A pipette's delivery stop has to be shifted by up to 1 mm either way on a service bench, then stay put for years. This nut carries that stop and guides the plunger. Heights are from its underside at the middle setting.

- The handle has an M18 x 1 thread from z = 3.5 to 9.5. Below it the bore is 16.9 mm across, and its shoulder at z = 3.5 should end the downward adjustment.
- A sprung sleeve, 12.6 inside and 16.4 outside, pushes up on the underside with 12 to 14 N. The force vanishes whenever the plunger is pressed right down.
- The plunger stem is 10.4 across and slides and turns through the nut. Its head comes down to z = 13.3, with a 45° flare below it from z = 12.7.
- A standard 14 x 1.5 O-ring is available to resist creep.
- Adjustment is from above with the plunger's knob removed.

Build rate: 20,000 a year.

Spring force can't lock this thread, because it disappears on every full press. The O-ring does it instead. It sits in a 14.4 mm groove, 2 mm wide, below the thread and is squeezed to about 1.23 mm in the 16.9 mm bore, or 18%.

The thread starts at z = 4.5, so it meets the handle's shoulder after exactly 1 mm of downward travel. It is 5 mm long, and 4 mm stays engaged at the upper end of the adjustment.

I mould it in acetal, which lets the stem slide in a 10.6 mm bore. A collar 2.4 mm high extends that guide above the thread. A full turn up, its inner edge just meets the flare under the plunger's head. Thread and groove need two slides, so I cut flats 16.2 mm apart along the parting lines. They keep flash and the gate out of the thread. Four 1.3 mm holes in the top take a pin spanner.

The part in CadQuery (millimetres):

```python
"""Calibration nut. M18 x 1, with holes for a pin spanner and a groove for its friction ring; it guides the knob and sets the first stop."""

import cadquery as cq

PLAY = 0.2                      # running room between mouldings
CAL_D = 18
CAL_H = 9.5
CAL_SPIGOT = 4.5
CAL_BORE_R = 8.45
GROOVE_R = 7.2
GROOVE_W = 2
GROOVE_LIP = 0.9
STEM_D = 10.4
GATE_FLAT = 0.35


def turned(*points):
    """A solid of revolution about z from (radius, height) points."""
    return cq.Workplane("XZ").polyline(points).close().revolve(360, (0, 0, 0), (0, 1, 0))


bore, lip, groove_top = STEM_D / 2 + 0.1, CAL_BORE_R - PLAY, GROOVE_LIP + GROOVE_W
part = turned((bore, 0), (lip, 0), (lip, GROOVE_LIP), (GROOVE_R, GROOVE_LIP), (GROOVE_R, groove_top), (lip, groove_top), (lip, CAL_SPIGOT),
              (CAL_D / 2, CAL_SPIGOT), (CAL_D / 2, CAL_H), (6.4, CAL_H), (6.3, CAL_H + 2.4), (bore + 0.1, CAL_H + 2.4))
part = part.intersect(cq.Workplane("XY").box(2 * (CAL_BORE_R - GATE_FLAT), 40, 40))  # flats keep gate and flash out of the thread
pin_holes = cq.Workplane("XY", origin=(0, 0, CAL_H)).polarArray(7.2, 45, 360, 4).circle(0.65).extrude(-3)

result = part.cut(pin_holes)
```
